Design the piece that joins a palletizing robot's turning body to its waist gearhead. The datum is the waist axis and the gearhead's output face.

- Below: an output face 360 mm across with a 90 mm pilot standing 8 mm high, a 70 mm hollow for cables, and 24 M12 threads on a 336 mm circle, the first at 7.5°.
- Above: the body's 20 mm floor plate, its underside 35 to 45 mm over the datum. It has M16 clearance holes at (±145, ±40) and (±105, ±92), and 12 mm dowel holes at (0, ±125).
- Around: fixed screw heads rise 0.5 mm above the datum outside a diameter of 442 mm. The end of one of the body's M16 screws hangs 5 mm below the floor at (215, 0), and turns with it.

It passes 4,570 N m of peak torque and about 7 kN m of tilting moment. Both joints must come apart for service. Indoors, 60 a year.

Two bolt patterns have to share one disc without meeting. The gearhead's 24 M12 screws go in from above with their heads sunk 13 mm, so the floor can lie flat over them. The floor's eight M16 screws then go into threads in the disc itself. The closest counterbore and thread keep 8 mm of steel between them.

A thickness of 39 mm leaves 26 mm under the M12 heads and ample depth for the M16 threads. At peak torque each M16 screw's joint must hold 4,570 / (8 × 0.14) = 4.1 kN by friction. A clamping force of some 80 kN at a friction of 0.15 gives 12 kN.

The disc is 410 mm across, 16 mm clear of the fixed screw heads all round. The screw end below the floor clears its rim by 215 - 8 - 205 = 2 mm, so the disc can't grow. A 90 mm bore right through takes the pilot and passes the cables. It is cut from S355 plate, then milled and bored, so that both faces come out parallel.

The part in CadQuery (millimetres):

```python
"""Turntable."""

import cadquery as cq

OUTPUT_PILOT = 90
OUTPUT_BOLTS = (24, 336, 7.5)
TURNTABLE = (410, 39)
FLOOR_BOLTS = [(s * x, t * y) for x, y in ((145, 40), (105, 92)) for s in (1, -1) for t in (1, -1)]
FLOOR_DOWELS = [(0, 125), (0, -125)]
M12_CLEARANCE, M12_COUNTERBORE = 13.5, 20


def make_turntable():
    d, height = TURNTABLE
    count, circle, first = OUTPUT_BOLTS
    return (
        cq.Workplane("XY")
        .circle(d / 2)
        .circle(OUTPUT_PILOT / 2)
        .extrude(height)
        .faces("<Z")
        .edges(cq.selectors.RadiusNthSelector(0))
        .chamfer(1)
        .faces(">Z")
        .workplane(origin=(0, 0, height))
        .polarArray(circle / 2, first, 360, count)
        .cboreHole(M12_CLEARANCE, M12_COUNTERBORE, 13)
        .faces(">Z")
        .workplane(origin=(0, 0, height))
        .pushPoints(FLOOR_BOLTS)
        .hole(16)
        .faces(">Z")
        .workplane(origin=(0, 0, height))
        .pushPoints(FLOOR_DOWELS)
        .hole(12)
    )


result = make_turntable()
```
